At the tail of a quadcopter, one piece has to hold the battery plug, the video antenna's socket and the receiver's antenna. It sits between deck and top plate, 26 mm apart, on two round posts 5 mm in diameter and 44 mm apart. Both plates end 4.5 mm behind the posts' axes; further back the piece may rise above the top plate. The plug is 21 x 10.5 mm, with one short side chamfered; it points up and back at 35° and must never go in reversed. Unplugging pulls with up to 100 N, taken by a separate locking plate 2.5 mm thick and 39 mm wide, with M3 screws 31 mm apart. The SMA socket has a 6.35 mm thread and an 8 mm hexagon, and its antenna may be 16 mm across. The receiver's antenna lies across the tail: a 4 mm tube 48 mm long with a block of 8 x 5.5 x 6 mm in its middle. From the front, two 6.5 mm leads, 11 mm apart, run to the plug, and a 1.2 mm coaxial cable to the receiver's antenna. Build quantity: 1,000 a year.

Pockets, clips and sleeves point in several directions here, which would take a mould with many slides. At 1,000 a year I print it in PA12 powder, which needs no supports under the sloping block and is springy enough for clips.

Two slit sleeves, bored 4.9 mm, spring onto the 5 mm posts. The sleeves are drawn 25.9 mm high, for deck and top plate to trap them. That is too tight: printed PA12 varies by some 0.3 mm, so they can come out at 26.2 mm and force the plates 0.2 mm apart. Before it is made, the sleeves and the side walls beside them must come down to 25.6 mm.

The plug's pocket follows its chamfered outline with 0.15 mm of play, so it goes in only one way round. A ledge behind it takes the push of plugging in, and a recess with two threaded inserts takes the locking plate. The SMA socket sits in a hexagonal pocket behind a 2 mm wall, so it can't turn.

Two booms carry the receiver's antenna in clips with a 3.6 mm flared mouth; cheeks and a shelf hold its middle block. It lies 11.5 mm from the socket's axis, which just clears a 16 mm video antenna.

The part in FreeCAD (millimetres):

```python
"""Tail holder."""

import math
import FreeCAD as App
import Part
from FreeCAD import Vector

PLATE_T = 2.5  # thickness of the locking plate
BAY_H = 26  # clear height between deck and top plate
TAIL_Y = 22
STANDOFF_D = 5
PLUG_ANGLE, PLUG_ROOT = 35, (-18, 0, 23)
XT90_W = 21
XT90_T = 10.5
XT90_L = 35
XT90_PLAY = 0.15  # on each side
RETAINER_W = 39
RETAINER_LOW = -5
RETAINER_SCREW = (15.5, 5.5)
INSERT_D, INSERT_L = 4, 5
SLEEVE_GRIP, SLEEVE_SLIT = 0.1, 1.5  # the slit sleeves spring on the standoffs
SLEEVE_D, HOLDER_L, HOLDER_WALL = 8.6, 22, 3
BLOCK_BACK, BLOCK_FRONT, BLOCK_ROOF, BLOCK_FLOOR, BLOCK_W = -4, 6, 12.5, -25, 27  # along and across the plug's axis
PLUG_FOOT, RETAINER_SEAT = BLOCK_BACK + 2, BLOCK_FRONT - PLATE_T
SMA_DROP = 14.5
SMA_D = 6.35
SMA_AF = 8
SMA_WALL = 2
CLIP_OUT, CLIP_DROP, CLIP_END, BOOM_W = 16, 26, 22, 5
CLIP_BORE, CLIP_WALL, CLIP_L, CLIP_GAP, CLIP_FLARE = 3.9, 1.2, 8, 3.6, 25
DIPOLE_HUB_D = 4
DIPOLE_BLOCK = (8, 5.5, 6)
BLOCK_PLAY = 0.15  # round the dipole's middle block, which two cheeks and a shelf keep from sliding and turning
COAX_HOLE, COAX_Y, COAX_Z = 2.4, 6.7, 8
SIDES = (1, -1)


def rounded(corners):
    """A face through corners (x, y, radius)."""
    points = [Vector(x, y, 0) for x, y, radius in corners]
    count = len(points)
    bends = []
    for i, (x, y, radius) in enumerate(corners):
        corner = points[i]
        if not radius:
            bends.append((corner,))
            continue
        before = (points[i - 1] - corner).normalize()
        after = (points[(i + 1) % count] - corner).normalize()
        half = before.getAngle(after) / 2
        reach = radius / math.tan(half)
        middle = corner + (before + after).normalize() * (radius / math.sin(half) - radius)
        bends.append((corner + before * reach, middle, corner + after * reach))
    edges = []
    for i, bend in enumerate(bends):
        if len(bend) == 3:
            edges.append(Part.Arc(*bend).toShape())
        edges.append(Part.LineSegment(bend[-1], bends[(i + 1) % count][0]).toShape())
    return Part.Face(Part.Wire(edges))


def both_sides(half):
    """Corners on the left of the x axis, and their images on the right."""
    return half + [(x, -y, radius) for x, y, radius in reversed(half) if y]


def extruded(face, plane, start, end):
    """A face drawn in x and y of a plane, extruded from start to end along the plane's normal."""
    solid = face.translated(Vector(0, 0, start)).extrude(Vector(0, 0, end - start))
    return solid.transformed(plane.toMatrix())


XZ = App.Placement(Vector(0, 0, 0), App.Rotation(Vector(1, 0, 0), 90))
PLUG_WAY = Vector(-math.cos(math.radians(PLUG_ANGLE)), 0, math.sin(math.radians(PLUG_ANGLE)))
PLUG_PLANE = App.Placement(
    Vector(*PLUG_ROOT),
    App.Rotation(Vector(0, -1, 0), PLUG_WAY.cross(Vector(0, -1, 0)), PLUG_WAY, "ZXY"),
)
RETAINER_SPOTS = [(side * RETAINER_SCREW[0], RETAINER_SCREW[1]) for side in SIDES]


def by_plug(along, across):
    """x and z in the tail holder of a point given along and across the plug's axis."""
    point = PLUG_PLANE.multVec(Vector(0, across, along))
    return point.x, point.z


def xt90_outline():
    """As on every XT90, the square side (+x) is the plus pole and takes the red lead; the chamfered side is minus."""
    x, y = XT90_W / 2, XT90_T / 2
    return rounded(both_sides([(x, y, 1), (2.5 - x, y, 0), (-x, y - 2.5, 0)]))


def clip_section(lips):
    """Round the dipole's hub, open toward +y: a cradle, or a clip whose lips end in a flared mouth."""
    bore, outer, gap = CLIP_BORE / 2, CLIP_BORE / 2 + CLIP_WALL, CLIP_GAP / 2
    top = 2 * outer
    if lips:
        throat = math.sqrt(bore**2 - gap**2)
        flare = gap + (top - throat) * math.tan(math.radians(CLIP_FLARE))
        mouth = rounded([(-gap, throat, 0), (gap, throat, 0), (flare, top, 0), (-flare, top, 0)])
    else:
        bore = DIPOLE_HUB_D / 2
        mouth = rounded([(-top, 0, 0), (top, 0, 0), (top, top, 0), (-top, top, 0)])
    disc = Part.Face(Part.Wire(Part.makeCircle(outer)))
    hole = Part.Face(Part.Wire(Part.makeCircle(bore)))
    return disc.cut(hole).cut(mouth).Faces[0]


height = BAY_H - 0.1
eave, ridge = by_plug(BLOCK_BACK, BLOCK_ROOF), by_plug(BLOCK_FRONT, BLOCK_ROOF)
cheek = rounded([(0, 0, 0), (0, height, 0), (eave[0], height, 0), (*eave, 1), (*ridge, 1), (-HOLDER_L, by_plug(BLOCK_FRONT, 1.6)[1], 2), (-HOLDER_L, 0, 2)])
bay = rounded([(1, -1, 0), (1, eave[1] + 1, 0), (*by_plug(BLOCK_BACK, BLOCK_ROOF + 1), 0), (*by_plug(BLOCK_BACK, -4), 0), (HOLDER_WALL - HOLDER_L, 14, 0), (HOLDER_WALL - HOLDER_L, -1, 0)])
nose = rounded([(*by_plug(BLOCK_BACK, 0), 0), (*by_plug(BLOCK_FRONT, 0), 0), (*by_plug(BLOCK_FRONT, BLOCK_FLOOR), 0), (*by_plug(BLOCK_BACK + 1.5, BLOCK_FLOOR), 0), (HOLDER_WALL - HOLDER_L, 0, 0)])
cradle_r, block_y, shelf = CLIP_BORE / 2 + CLIP_WALL, DIPOLE_BLOCK[0] / 2 + BLOCK_PLAY, CLIP_DROP + DIPOLE_BLOCK[1] / 2 + BLOCK_PLAY
boom = rounded([(*by_plug(*corner), 0) for corner in ((BLOCK_FRONT, BLOCK_FLOOR), (BLOCK_FRONT, BLOCK_FLOOR + BOOM_W), (CLIP_OUT - 2.2, BOOM_W / 2 - CLIP_DROP - 0.6), (CLIP_OUT - 2.2, -shelf - CLIP_WALL))])
plug, cradle, clip = xt90_outline().makeOffset2D(XT90_PLAY), clip_section(False), clip_section(True)
dipole = PLUG_PLANE * App.Placement(
    Vector(0, -CLIP_DROP, CLIP_OUT),
    App.Rotation(Vector(0, 1, 0), Vector(0, 0, 1), Vector(1, 0, 0), "ZXY"),
)

holder = extruded(cheek, XZ, -TAIL_Y - 1, TAIL_Y + 1)
inside = TAIL_Y + 1 - HOLDER_WALL
holder = holder.cut(extruded(bay, XZ, -inside, inside))
holder = holder.fuse(extruded(nose, XZ, -BLOCK_W / 2, BLOCK_W / 2)).removeSplitter()

for side in SIDES:  # slit sleeves on the standoffs, with a lead-in below
    foot = Vector(0, side * TAIL_Y, 0)
    holder = holder.fuse(Part.makeCylinder(SLEEVE_D / 2, height, foot))
    holder = holder.cut(Part.makeCylinder((STANDOFF_D - SLEEVE_GRIP) / 2, height, foot))
    holder = holder.cut(Part.makeCone(STANDOFF_D / 2 + 0.5, STANDOFF_D / 2 - 0.5, 2, foot))
    holder = holder.cut(Part.makeBox(SLEEVE_D, SLEEVE_SLIT, height, foot - Vector(0, SLEEVE_SLIT / 2, 0)))
holder = holder.removeSplitter()

for side in SIDES:  # booms, cradles and clips for the dipole
    holder = holder.fuse(extruded(boom, XZ, side * BLOCK_W / 2, side * (BLOCK_W / 2 - BOOM_W)))
    for section, start, end in ((cradle, block_y, CLIP_END - CLIP_L), (clip, CLIP_END - CLIP_L, CLIP_END)):
        holder = holder.fuse(extruded(section, dipole, side * start, side * end))

# the shelf under its middle block
ledge = Part.makeBox(CLIP_WALL, cradle_r, BLOCK_W, Vector(CLIP_DROP - shelf - CLIP_WALL, -cradle_r, -BLOCK_W / 2))
holder = holder.fuse(ledge.transformed(dipole.toMatrix())).removeSplitter()

# the plug's pocket, with a ledge behind it
holder = holder.cut(extruded(plug, PLUG_PLANE, PLUG_FOOT, PLUG_FOOT + XT90_L))
r = (XT90_T - 3) / 2
x = (XT90_W - 2) / 2 - r
slot = Part.Face(Part.Wire([
    Part.LineSegment(Vector(-x, -r, 0), Vector(x, -r, 0)).toShape(),
    Part.Arc(Vector(x, -r, 0), Vector(x + r, 0, 0), Vector(x, r, 0)).toShape(),
    Part.LineSegment(Vector(x, r, 0), Vector(-x, r, 0)).toShape(),
    Part.Arc(Vector(-x, r, 0), Vector(-x - r, 0, 0), Vector(-x, -r, 0)).toShape(),
]))
holder = holder.cut(extruded(slot, PLUG_PLANE, 0, -10))

# the retainer's recess
recess = Part.makeBox(RETAINER_W + 0.6, 2 * BLOCK_ROOF, 2 * PLATE_T, Vector(-RETAINER_W / 2 - 0.3, RETAINER_LOW - 0.3, RETAINER_SEAT))
holder = holder.cut(recess.transformed(PLUG_PLANE.toMatrix()))
for spot in RETAINER_SPOTS:
    depth = INSERT_L + 1.5
    screw_hole = Part.makeCylinder(INSERT_D / 2, depth, Vector(*spot, RETAINER_SEAT - depth))
    holder = holder.cut(screw_hole.transformed(PLUG_PLANE.toMatrix()))

corner_r = (SMA_AF / 2 + 0.15) / math.cos(math.radians(30))
angles = [math.radians(30 + 60 * i) for i in range(6)]
nut = rounded([(corner_r * math.cos(a), corner_r * math.sin(a) - SMA_DROP, 0) for a in angles])
holder = holder.cut(extruded(nut, PLUG_PLANE, BLOCK_FRONT - SMA_WALL, BLOCK_FRONT - SMA_WALL - 30))
sma = Part.makeCylinder(SMA_D / 2 + 0.15, 2 * SMA_WALL, Vector(0, -SMA_DROP, BLOCK_FRONT - SMA_WALL))
holder = holder.cut(sma.transformed(PLUG_PLANE.toMatrix()))

coax = Part.makeCylinder(COAX_HOLE / 2, HOLDER_L, Vector(-1.5 * HOLDER_L - 4, COAX_Y, COAX_Z), Vector(1, 0, 0))
holder = holder.cut(coax)

result = holder.removeSplitter()
Part.show(result)
```
